A lithium pack of 240 x 240 x 190 mm, weighing 11.5 kg, stands on the flat steel floor of a tracked vehicle. This piece keeps its foot from sliding; separate straps hold it down from above. Kerbs and sudden stops can push the pack sideways with three times its weight, about 340 N. Two cross members leave 260 mm between them, with the pack in the middle, and their tops are 49.5 mm above the floor. The hull is vented, so some damp gets in. We need 200 a year.

A shallow tray is enough, since the straps steady the top. I fold it from 1.5 mm DC01, with four sides 35 mm high. It measures 246 mm outside and 243 mm inside, which gives the pack 1.5 mm of play all round and leaves 7 mm to each cross member.

The worst push is the whole 340 N at the top of one side: about 11.4 N m on a fold 237 mm long, or near 130 MPa. That is just under the lowest yield I count on for this steel, and in practice the pack bears lower down and the straps help.

The sides stop short of the corners, so the brake can fold all four without notching tools, and water runs out there. A 170 mm square window in the bottom takes out 0.34 kg and leaves a 35 mm rim under the pack. The tray is welded to the floor.

The part in build123d (millimetres):

```python
"""Battery tray."""

from build123d import *

PACK_W = 240
TRAY_T = 1.5
TRAY_H = 35


def beside(points, gap, closed=False):
    """The mitred line that runs gap to the left of the given one."""
    points, out = [Vector(*p) for p in points], []
    for k, p in enumerate(points):
        legs = [(points[k - 1], p)] * (closed or k > 0) + [(p, points[(k + 1) % len(points)])] * (closed or k < len(points) - 1)
        left = [Vector(a.Y - b.Y, b.X - a.X).normalized() for a, b in legs]
        q = p + (left[0] + left[-1]) * (gap / (1 + left[0].dot(left[-1])))
        out.append((q.X, q.Y))
    return out


def outline(points, radius=0, corners=None):
    """A polygon; radius rounds the corners with the numbers given, or all."""
    with BuildSketch() as shape:
        with BuildLine():
            Polyline(*points, close=True)
        make_face()
        if radius:
            fillet([shape.vertices().sort_by_distance((*points[k], 0))[0] for k in corners or range(len(points))], radius)
    return shape.sketch


def folded(points, t, r=None):
    """The section of a bent sheet: points on one face, the metal to their left, inside radius r or t."""
    other, inside = beside(points, t), r or t
    with BuildSketch() as section:
        add(outline(points + other[::-1]))
        for a, b, c, twin in zip(points, points[1:], points[2:], other[1:]):
            turns_left = (b[0] - a[0]) * (c[1] - b[1]) > (b[1] - a[1]) * (c[0] - b[0])
            for corner, outer in ((b, turns_left), (twin, not turns_left)):
                fillet(section.vertices().sort_by_distance((*corner, 0))[0], inside + t * outer)
    return section.sketch


half = PACK_W / 2 + 2 * TRAY_T
with BuildPart() as tray:
    for plane in (Plane.XZ, Plane.YZ):
        extrude(plane * folded([(-half, TRAY_H), (-half, 0), (half, 0), (half, TRAY_H)], TRAY_T), amount=half - 3 * TRAY_T, both=True)
    with BuildSketch():
        RectangleRounded(PACK_W - 2 * TRAY_H, PACK_W - 2 * TRAY_H, 10)
    extrude(amount=TRAY_T, mode=Mode.SUBTRACT)

result = tray.part
```
